Needed: 600 gears a year for the end of a cross shaft that pushes telescopic arms in and out. The shaft is 12 mm and has a 4 x 4 x 16 key.

Start from the face of the ball bearing at the shaft's end. Its inner ring reaches from 12 to 17.1 mm diameter. The key's middle lies 9.5 mm from that face. The gear drives two pinions at once, one on either side at 45 mm centres. They have 40 teeth, module 1.5, 20°, and their faces lie 0.1 to 9.9 mm from the bearing.

The shaft reverses at every stroke and runs at up to 160 rpm. If one arm jams, this gear alone sees the 10 N m to which the motor is limited, and perhaps through a single pinion. Some cardboard dust must be expected. The gear must not creep along the shaft.

A 45 mm centre distance less the pinion's 30 mm pitch radius leaves 15 mm, so the gear has 20 teeth. In a jam the tooth force is 10 / 0.015 = 667 N. Over the 9.4 mm of face that mesh, with a form factor of 0.32, that bends a tooth at 667 / (9.4 x 1.5 x 0.32) = 148 MPa. C45 bears this, and its flanks can be induction-hardened against wear from reversing and dust.

The blank is turned, hobbed and broached for the key. On the bearing side a boss 15 mm in diameter and 0.5 mm high touches the inner ring only, and keeps the teeth off the outer one. The keyway reaches 7.8 mm from the axis and so cuts right through this boss. A boss of 16 mm would keep a sliver only 0.2 mm thick there, free at both ends, which could break off into the teeth. On the other side a hub of 24 x 8 mm takes an M4 set screw, which presses on the key and stops any creep. The teeth are thinned by 0.15 mm for backlash.

The model, in build123d:

```python
"""Drive gear. z = 0 is the hub's free end; the bearing's face lies at z = 18."""

import math
from build123d import *

KEYS = {8: (2, 1.2, 1), 12: (4, 2.5, 1.8)}  # DIN 6885 by shaft: side, depth in shaft, depth in hub
KEY, KEY_SEAT, KEY_ROOM = KEYS[12]
LEAD_IN = 0.5
SHAFT_D = 12
MODULE = 1.5
GEAR_TEETH = 20
BACKLASH = 0.15
GEAR_L, GEAR_HUB, GEAR_BOSS = 18, (24, 8), (15, 0.5)  # the keyway cuts right through the boss
UP = (0, 0, 1)
DOWN = (0, 0, -1)
FORE = (1, 0, 0)
TOP = (Align.CENTER, Align.CENTER, Align.MAX)


def cos(degrees):
    return math.cos(math.radians(degrees))


def at(x, y, z, axis=UP, across=None):
    """A place whose own z points along axis and whose own x along across."""
    return Location(Plane((x, y, z), x_dir=across, z_dir=axis))


def drilled(d, depth):
    Cylinder(d / 2, depth, align=TOP, mode=Mode.SUBTRACT)


def lead_in(d):
    Cone(d / 2, d / 2 + LEAD_IN, LEAD_IN, align=TOP, mode=Mode.SUBTRACT)


def outline(points, radius=0):
    """A flat shape through points; a third number, or else radius, rounds that corner."""
    with BuildSketch() as shape:
        Polygon(*[p[:2] for p in points], align=None)
        for p in points:
            if r := p[2] if len(p) > 2 else radius:
                fillet(shape.vertices().sort_by_distance((*p[:2], 0))[0], r)
    face = shape.face()
    return face if face.normal_at().Z > 0 else -face


def section(points):
    """The half section (r, z) of a turned piece; a third number chamfers that corner."""
    corners = []
    for before, p, after in zip([points[-1], *points], points, [*points[1:], points[0]]):
        here = Vector(p[:2])
        cut = [here + (Vector(q[:2]) - here).normalized() * p[2] for q in (before, after)] if len(p) > 2 else [here]
        corners += [(c.X, c.Y) for c in cut]
    return Plane.XZ * outline(corners)


def gear_outline(teeth):
    """Involute teeth of 20 degrees, the first along x."""
    pitch = MODULE * teeth / 2
    base, tip, root = pitch * cos(20), pitch + MODULE, pitch - 1.25 * MODULE
    involute = lambda r: math.degrees(math.sqrt((r / base) ** 2 - 1) - math.acos(base / r))
    half = lambda r: 90 / teeth - math.degrees(BACKLASH / 2 / pitch) + involute(pitch) - involute(max(r, base))
    with BuildSketch() as gear:
        with BuildLine():
            for k in range(teeth):
                flank = lambda r, way, tooth=k: Vector(r, 0).rotate(Axis.Z, 360 * tooth / teeth + way * half(r))
                Line(flank(root, -1), flank(base, -1))
                ThreePointArc(flank(base, -1), flank(pitch, -1), flank(tip, -1))
                ThreePointArc(flank(tip, -1), flank(tip, 0), flank(tip, 1))
                ThreePointArc(flank(tip, 1), flank(pitch, 1), flank(base, 1))
                Line(flank(base, 1), flank(root, 1))
                ThreePointArc(flank(root, 1), flank(root, 0, k + 0.5), flank(root, -1, k + 1))
        make_face()
    return gear.sketch


def keyway(shaft, low, high):
    """Through a hub, on its +x side."""
    side, _, room = KEYS[shaft]
    with Locations((0, 0, low)):
        Box(shaft / 2 + room, side, high - low, align=(Align.MIN, Align.CENTER, Align.MIN), mode=Mode.SUBTRACT)


(hub_d, hub_l), (boss_d, boss_l) = GEAR_HUB, GEAR_BOSS
with BuildPart() as gear:
    extrude(Plane.XY.offset(hub_l) * gear_outline(GEAR_TEETH), amount=GEAR_L - hub_l - boss_l)
    revolve(section([(0, 0), (hub_d / 2, 0, LEAD_IN), (hub_d / 2, hub_l), (boss_d / 2, hub_l), (boss_d / 2, GEAR_L), (0, GEAR_L)]), Axis.Z)
    with Locations(at(0, 0, 0, DOWN)):
        drilled(SHAFT_D, GEAR_L)
        lead_in(SHAFT_D)
    keyway(SHAFT_D, 0, GEAR_L)
    with Locations(at(hub_d / 2, 0, hub_l / 2, FORE)):
        drilled(4, hub_d / 2 - SHAFT_D / 2 - KEY_ROOM)

result = gear.part
```
